One side frame of a robot's shelf lift, 500 a year. Axes: x forward, y left, z up from the floor at the robot's middle.

It stands on four steel pads at z = 40, with M8 threads at x = 226, 115, -80 and -226, y = -184. Dowels of 6 mm stand 8 mm proud at x = 115 and -226, y = -156; their spacing may be 1 mm off.

It holds two lift shafts at x = 195 and -80, z = 80, in spherical bearings of 42 mm outside diameter and 16 mm width. The 25 mm journals end up to 20 mm beyond y = -143. The front bearing takes up to 6 kN. Two upright 25 mm guide posts are pressed in at x = ±185, y = -185; each takes 230 N sideways, up to 145 mm above its seat.

Keep within x = ±243 and y = -143 to -221. A wheel motor swings down to z = 51 between x = ±43, and cables cross from there to x = 160.

Bearings, posts and dowels must agree in one piece, so this is a bar of 6061-T6, milled in three set-ups. It is 476 mm long and 60 mm wide. Aluminium keeps it light, and the bearing seats see only 6,000 / (42 x 16) = 9 MPa.

The bar is 32 mm high where it holds the posts, which gives them 28 mm of press fit over a 4 mm floor with a 20 mm vent hole. Between the shafts it drops to 12 mm for the cables and to 7 mm under the motor, whose lowest point stays 4 mm clear.

Two towers, 56 mm wide and 25 mm thick, rise to z = 108 and leave 7 mm round each bearing. The seat is 16 mm deep; behind it, a 36 mm bore gives the journal room and leaves a shoulder.

The M8 heads seat on 12 mm of metal. The front dowel gets a reamed hole, which locates the cheek. The rear one gets a 6 x 8 mm slot, which only squares it and takes up the 1 mm.

CAD program (CadQuery, mm):

```python
"""Right cheek."""

import cadquery as cq


def corners(width, height, centre=(0, 0)):
    return [(centre[0] + i * width / 2, centre[1] + j * height / 2) for i in (1, -1) for j in (1, -1)]


CLEAR = {3: 3.4, 4: 4.5, 5: 5.5, 6: 6.6, 8: 9, 10: 11}  # ISO 273, medium
LEAD_IN = 0.5
DOWEL, DOWEL_L = 6, 16
DOWEL_DEPTH = DOWEL_L / 2 + 1
DOWEL_SLOT_L = DOWEL + 2  # the second dowel of a pair may stand 1 nearer or further
SPHERICAL = {20: (35, 16, 12, 29), 25: (42, 20, 16, 35.5)}  # ISO 12240-1 series E: outside, widths of the inner and the outer ring, ball
BEARING_SEAT = {d: round(sizes[0] - 0.03, 2) for d, sizes in SPHERICAL.items()}  # bored P7
CHEEK_Y, CHEEK_W, CHEEK_Z, CHEEK_END = 143, 60, 40, 238  # inner face, width, underside, half the length
CHEEK_FLANGE, CHEEK_BRIDGE, CHEEK_DECK, CHEEK_H, TOWER_W, TOWER_T = 12, 7, 32, 68, 56, 25
CHEEK_STEPS = [(-CHEEK_END, -206, CHEEK_FLANGE), (-50, 160, CHEEK_FLANGE), (-50, 50, CHEEK_BRIDGE)]  # from, to, height: under the cables and the wheel motor
CHEEK_PAD_X = (226, 115, -80, -226)
CHEEK_DOWEL_X = (115, -226)
CHEEK_SCREW_Y, CHEEK_DOWEL_Y, CHEEK_WELL, JOURNAL_ROOM = 184, 156, 15, (36, 21)
SHAFT_X, SHAFT_Z = (195, -80), 80  # front and rear shaft
JOURNAL = 25
PRESS = 0.04
POSTS = corners(370, 370)
POST_D = 25
POST_SEAT, POST_DEPTH, POST_VENT = POST_D - PRESS, 28, 20  # bored R7 for h6 shafting
POST_Z = CHEEK_Z + CHEEK_DECK - POST_DEPTH


def seat(d, t):
    """A bore through a plate from z = 0 to t, with its lead-in at the top."""
    return (
        cq.Workplane("XZ")
        .polyline([(0, 0), (d / 2, 0), (d / 2, t - LEAD_IN), (d / 2 + LEAD_IN, t), (0, t)])
        .close()
        .revolve(360, (0, 0, 0), (0, 1, 0))
    )


CHEEK_DOWELS = [(x, -CHEEK_DOWEL_Y) for x in CHEEK_DOWEL_X]  # the right cheek is the datum; the lift frame lines up the left one


def shifted(points, by):
    return [(x + by[0], y + by[1]) for x, y in points]


def make_left_cheek():
    """One side of the lift: it holds two guide posts and a bearing of each shaft. Its inner face lies on y = 0 and its underside on z = 0."""
    wide = SPHERICAL[JOURNAL][2]
    deck = cq.Workplane("XY", origin=(0, 0, CHEEK_DECK))
    screws = [(x, CHEEK_SCREW_Y - CHEEK_Y) for x in CHEEK_PAD_X]
    posts = shifted([(x, y) for x, y in POSTS if y > 0], (0, -CHEEK_Y))

    cheek = (
        cq.Workplane("XY")
        .box(2 * CHEEK_END, CHEEK_W, CHEEK_DECK, centered=(True, False, False))
        .pushPoints([(x, 0) for x in SHAFT_X])
        .box(TOWER_W, TOWER_T, CHEEK_H, centered=(True, False, False))
    )
    for start, end, high in CHEEK_STEPS:
        step = cq.Workplane("XY").box(end - start, CHEEK_W, CHEEK_DECK - high, centered=False)
        cheek = cheek.cut(step.translate((start, 0, high)))

    cheek = (
        cheek.copyWorkplane(cq.Workplane("XZ"))
        .pushPoints([(x, SHAFT_Z - CHEEK_Z) for x in SHAFT_X])
        .hole(JOURNAL_ROOM[0], JOURNAL_ROOM[1])
    )
    bearing_seat = seat(BEARING_SEAT[JOURNAL], wide).rotate((0, 0, 0), (1, 0, 0), 90)
    for x in SHAFT_X:
        cheek = cheek.cut(bearing_seat.translate((x, wide, SHAFT_Z - CHEEK_Z)))

    for x, y in posts:
        cheek = cheek.cut(seat(POST_SEAT, POST_DEPTH).translate((x, y, POST_Z - CHEEK_Z)))
    return (
        cheek.copyWorkplane(deck)
        .pushPoints(posts)
        .hole(POST_VENT)
        .copyWorkplane(deck)
        .pushPoints(screws)
        .cboreHole(CLEAR[8], CHEEK_WELL, CHEEK_DECK - CHEEK_FLANGE)
    )


# for the datum pads' dowels: a hole locates the piece, and a slot that points at the hole clocks it
hole, slot = shifted(CHEEK_DOWELS, (0, CHEEK_Y))
cheek = (
    make_left_cheek()
    .mirror("XZ")
    .copyWorkplane(cq.Workplane("XY", origin=(0, 0, CHEEK_DECK)))
    .pushPoints([hole])
    .hole(DOWEL)
    .copyWorkplane(cq.Workplane("XY"))
    .pushPoints([slot])
    .slot2D(DOWEL_SLOT_L, DOWEL)
    .cutBlind(DOWEL_DEPTH)
)

# lead-ins
mouths = cq.selectors.BoxSelector(
    (slot[0] - DOWEL, slot[1] - DOWEL, -0.1),
    (hole[0] + DOWEL, hole[1] + DOWEL, 0.1),
    boundingbox=True,
)
result = cheek.edges(mouths).chamfer(LEAD_IN)
```
